- Front half of the housing round a burette's pump and motor. It also roofs the rear half, which is open at the top.
- Datum: the pump's axis and its foot, z = 0; y points to the rear.
- Shared outline: a cone, 38 mm across at z = 6.8 and 44.4 mm at z = 149.
- Rear half: starts at y = 0.3. Its lip, 1.05 mm inside the outline, reaches y = −1.6 from z = 11.3 to 134.7. Its top edge rises from z = 136.7 at y = 0 to 144 at y = 23.
- Frame: 29 mm sleeve at the bottom; 2.4 mm ribs at y = 0, notched for 2.2 mm screws at x = ±14.8, z = 49 and 72.
- Motor: 28 mm square, z = 89 to 134. Its mount reaches 18.5 mm from the axis at z = 86 to 89, and so do the heads of its four screws at z = 83.5 to 86.
- Window: 33.7 mm wide, z = 12.2 to 44.5, round below, flanged behind.
- A collar turns below z = 6.5.
- Hand grip only; titrant splashes, ethanol. 2,000 a year.

Liquid dripping onto the head must not find a seam above the motor. The roof is therefore one piece with this half and covers the rear half too. It falls toward the front, away from the seam at the back, and clears the motor's front edge by about 0.8 mm.

The shell is injection-moulded in PP, which bears splashes of acid and alkali and wiping with ethanol. Walls are 2 mm. That leaves 0.3 mm round the mount's corners and 0.2 mm round the screw heads under them.

Along the seam a rebate, 1.7 mm deep, takes the rear half's lip, so both halves line up and the gap is stepped over most of its height.

Four bosses, 5 mm across at their ends, press on the frame's ribs. Their 1.7 mm pilot holes are blind and open to the rear, so the screws do not show at the front.

The window's opening is 0.15 mm larger all round than the pane, and the wall above and below it holds back the flange. The bottom edge starts at z = 6.9, clear of the collar.

The part in build123d (millimetres):

```python
"""Front shell."""

from math import radians, tan
from build123d import *

WALL = 2
DRAFT = 1
UP = (Align.CENTER, Align.CENTER, Align.MIN)
FRONT = Rot(90, 0, 0)
SLEEVE_D = 29
RIB_T = 2.4
HOUSING = [(19, 6.8), (22.2, 149)]  # r, z of its outline
ROOF = [(-23, 136.2), (0, 139), (23, 146.3)]  # y, z of its scooped top
LIP = 1.6
ROOF_EDGE = 1.2
WINDOW_W = 34.2
WINDOW_Z = 11.8
WINDOW_TOP = 44.7
SHELL_SCREWS = [(x, z) for x in (-14.8, 14.8) for z in (49, 72)]
SHELL_PILOT = 1.7


def revolved(*points):
    """The solid that an outline of (r, z) sweeps about z."""
    with BuildPart() as solid:
        with BuildSketch(Plane.XZ):
            Polygon(*points, align=None)
        revolve(axis=Axis.Z)
    return solid.part


def turned(contour):
    return revolved((0, contour[0][1]), *contour, (0, contour[-1][1]))


def post(d, start, end, draft=DRAFT):
    """A round boss or cored hole along z that narrows from start to end."""
    return turned([(d / 2, start), (d / 2 - abs(end - start) * tan(radians(draft)), end)])


def barrel(inset):
    return turned([(r - inset, z) for r, z in HOUSING])


def under_roof(inset, lift):
    """All between the housing's scooped top and its bottom, which rises from the seam for draft."""
    front, back, low = ROOF[0][0], ROOF[-1][0], HOUSING[0][1] + 0.1 + lift
    with BuildPart() as room:
        with BuildSketch(Plane.YZ):
            with BuildLine():
                top = ThreePointArc(*[(y, z - inset) for y, z in ROOF])
                Polyline(top @ 0, (front, low + 0.3), (0, low), (back, low + 0.3), top @ 1)
            make_face()
        extrude(amount=back, both=True)
    return room.part


def shield(grow):
    """The window's outline, drawn out toward -y with draft."""
    with BuildPart() as prism:
        for y in (3, 23):
            more = grow - (y - 3) * tan(radians(DRAFT))
            half, top = WINDOW_W / 2 + more, WINDOW_TOP + more
            with BuildSketch(Plane.XZ.offset(y)):
                with BuildLine():
                    side = EllipticalCenterArc((0, WINDOW_TOP - 2), half, WINDOW_TOP - 2 - WINDOW_Z + more, start_angle=180, arc_size=180)
                    Polyline(side @ 1, (half, top), (-half, top), side @ 0)
                make_face()
        loft(ruled=True)
    return prism.part


def shell_bosses(d, way, draft):
    with BuildPart() as bosses:
        for x, z in SHELL_SCREWS:
            add(Pos(x, 0, z) * way * post(d + 40 * tan(radians(draft)), 20 + RIB_T / 2, RIB_T / 2, draft))
        add(barrel(WALL / 2), mode=Mode.INTERSECT)
    return bosses.part


with BuildPart() as shell:
    add(barrel(0))
    add(under_roof(0, 0), mode=Mode.INTERSECT)
    fillet(shell.faces().sort_by(Axis.Z)[-1].edges(), ROOF_EDGE)
    with BuildPart(mode=Mode.SUBTRACT):
        add(barrel(WALL))
        with Locations((0, 25)):
            Box(60, 50, 160, align=UP)
        add(under_roof(WALL, WALL), mode=Mode.INTERSECT)
    with Locations((0, 25)):
        Box(60, 50, 12, align=UP, mode=Mode.SUBTRACT)
    with BuildPart(mode=Mode.SUBTRACT):  # the rebate for the rear shell's lip
        add(barrel(WALL / 2 - 0.05))
        with Locations((0, 0, 11)):
            Box(60, 2 * LIP + 0.2, 124, align=UP, mode=Mode.INTERSECT)
    Cylinder(SLEEVE_D / 2 + 0.1, 12, align=UP, mode=Mode.SUBTRACT)
    add(shield(0), mode=Mode.SUBTRACT)
    add(shell_bosses(5, FRONT, 0.6))
    for x, z in SHELL_SCREWS:
        add(Pos(x, 0, z) * FRONT * post(SHELL_PILOT, 0, 9.5, 0.6), mode=Mode.SUBTRACT)

result = shell.part
```
